A capsule slip ring stands still inside a hollow steel spindle, and its rotor has to turn with the spindle. Your piece makes that connection.

The spindle's bore is 26 mm. The rotor ends in a plain plastic stub, 7.8 mm in diameter and 8 mm long, roughly on the spindle's axis. Measured from the capsule's end face, the piece must stay at least 0.5 mm away and must not run past the stub's tip, where the leads come out. The leads end in plugs, the widest with twelve ways. The only torque is the friction of the slip ring. Capsule and spindle are mounted separately, so expect a small error between their axes, which must not load the capsule's bearings. The spindle is turned slowly by hand. It should go in and come out from above without tools. We build 40 a year.

The torque is tiny and the axes don't quite agree, so a soft friction disc is enough to drive the rotor. A metal clamp would need a screw that is hard to reach inside the bore, and it would force the stub into line.

I cut the disc from NBR sheet with a round die. It is 26.4 mm across for the 26 mm bore and has a 7.4 mm hole for the 7.8 mm stub. Each fit squeezes the rubber by 0.2 mm a side, which grips both parts and gives way to the error between the axes.

The sheet is 6 mm thick. Set 1 mm off the capsule, the disc covers most of the 8 mm stub and leaves its last millimetre free for the leads.

A plain disc would not come out by hand: it would sit tight in the bore with nothing to pull on but the leads, and a closed 7.4 mm hole cannot pass the twelve-way plug. So a straight knife cut runs from the hole to the rim, which lets the disc slip off the leads and which the bore holds shut, and there is a pull loop on each side of the stub. Each loop is polyester ribbon, 4 mm wide and 0.2 mm thick, passed under the disc through two 5 mm slits 8 mm apart, with 24 mm of ribbon above them, so that it pulls up to 11 mm high. A third slit, 6 mm further on, holds the loop's end tucked 2 mm deep, so that it lies flat until it is needed. The three slits stand square across a line 14 mm long, whose middle is 7.5 mm from the disc's centre, clear of the knife cut. The ribbon leaves 0.8 mm to the capsule. On top, its two layers and the glued lap of its ends take 0.6 mm of the 1 mm below the stub's tip.

The part in build123d (millimetres):

```python
"""Slip ring driver. A rubber disc in the spindle's bore that turns the slip ring's rotor. z = 0 is its underside, 1 mm above the capsule's end face."""

from build123d import *

UP = (0, 0, 1)
STANDING, SUNK = (Align.CENTER, Align.CENTER, Align.MIN), (Align.CENTER, Align.CENTER, Align.MAX)
CUT = Mode.SUBTRACT
SPINDLE_BORE = 26
SLIP_STUB_D = 7.8
DRIVER_T = 6
KNIFE = 0.1  # a knife cut is drawn this wide
LOOP_SLITS, LOOP_SLIT_L, LOOP_AT = (-7, 1, 7), 5, 7.5  # a ribbon loop passes under the disc between the first two, and its end is tucked into the third


def spots(points, way, level):
    """Places on a face that looks along way, at that coordinate; the points give the other two coordinates."""
    axis = [abs(v) for v in way].index(1)
    return [Plane(origin=(*p[:axis], level, *p[axis:]), z_dir=way).location for p in points]


def holes(places, *steps):
    """Round holes; each step is a diameter and its depth."""
    with Locations(*places):
        for d, depth in steps:
            Cylinder(d / 2, depth, align=SUNK, mode=CUT)


with BuildPart() as driver:
    Cylinder(SPINDLE_BORE / 2 + 0.2, DRIVER_T, align=STANDING)
    holes(spots([(0, 0)], UP, DRIVER_T), (SLIP_STUB_D - 0.4, DRIVER_T))
    with BuildSketch():
        Rectangle(SPINDLE_BORE, KNIFE, align=(Align.MIN, Align.CENTER))  # from the hole to the rim, for the leads
        with Locations(*[(side * x, side * LOOP_AT) for side in (-1, 1) for x in LOOP_SLITS]):
            Rectangle(KNIFE, LOOP_SLIT_L)
    extrude(amount=DRIVER_T, mode=CUT)

result = driver.part
```
